A row of four hand levers works a hydraulic valve. This is the handle for the last lever in the row, used outdoors with gloves on.

It screws into the lever's 1/2-20 UNF hole, 16 mm deep, under a jam nut 8 mm high. The datum is the handle's lower end, on the hole's axis. At the top it takes a 36 mm knob with the same thread, 16 mm deep.

The next lever stands 42 mm away. Its handle ends 326 mm up, with its 36 mm knob 70 mm to that side of our axis. All levers swing 12° toward and away from the operator, so knobs can pass each other in that direction. A gloved hand has to close round ours without touching the next one. Bring the knob to about the same height. People will lean on it at the end of its travel: 150 N at the knob. Quantity: 30 a year.

Since the knobs pass each other in the swing direction, only sideways distance counts. A straight rod would leave 70 - 36 = 34 mm between them, which is tight for a glove. I crank the rod away from its neighbour.

From a 60 mm upright foot it leans 8° toward the row for 150 mm, then 20° back for 130 mm. It ends 331 mm up and 24 mm on the free side. The gap between the knobs becomes 58 mm, whatever the levers do.

The rod is 12.7 mm, so the 1/2-20 threads are cut straight onto it. The foot stays straight for 57 mm, enough for hole and nut. The weakest place is the thread's root above the nut, 11.1 mm thick. There 150 N on about 317 mm gives some 350 MPa. Mild steel would bend, so the rod is 42CrMo4.

Both bends have a 40 mm radius. Zinc plating keeps the threads free of rust.

The model, in FreeCAD:

```python
"""Cranked handle."""

import math
import FreeCAD as App
import Part
from FreeCAD import Vector

HANDLE_D = 12.7
HANDLE_FOOT = 60
HANDLE_BEND = 40
CRANKED_LEANS, CRANKED_LENGTHS = (8, -20), (150, 130)  # degrees from upright, positive toward the row: the handle turns back, to part its knob from the next


def polar(length, angle, start=(0, 0)):
    return (start[0] + length * math.cos(math.radians(angle)), start[1] + length * math.sin(math.radians(angle)))


def bent_path(points, radii):
    """The centre line of a pipe or rod through its corners."""
    edges = []
    here = points[0]
    for before, corner, after, radius in zip(points, points[1:], points[2:], radii):
        come, go = (corner - before).normalize(), (after - corner).normalize()
        half = come.getAngle(go) / 2
        cut = radius * math.tan(half)
        start, end = corner - come * cut, corner + go * cut
        middle = corner + (go - come).normalize() * (radius / math.cos(half) - radius)
        edges.append(Part.LineSegment(here, start).toShape())
        edges.append(Part.Arc(start, middle, end).toShape())
        here = end
    edges.append(Part.LineSegment(here, points[-1]).toShape())
    return Part.Wire(edges)


def handle_path(leans, lengths):
    points = [(0, 0), (0, HANDLE_FOOT)]
    for lean, length in zip(leans, lengths):
        points.append(polar(length, 90 - lean, points[-1]))
    return [Vector(x, 0, z) for x, z in points], [HANDLE_BEND] * len(leans)


CRANKED_HANDLE = handle_path(CRANKED_LEANS, CRANKED_LENGTHS)


def bent_bar(points, radii, diameter):
    profile = Part.Wire([Part.makeCircle(diameter / 2, points[0], points[1] - points[0])])
    return bent_path(points, radii).makePipeShell([profile], True, False)


result = bent_bar(*CRANKED_HANDLE, HANDLE_D)
Part.show(result)
```
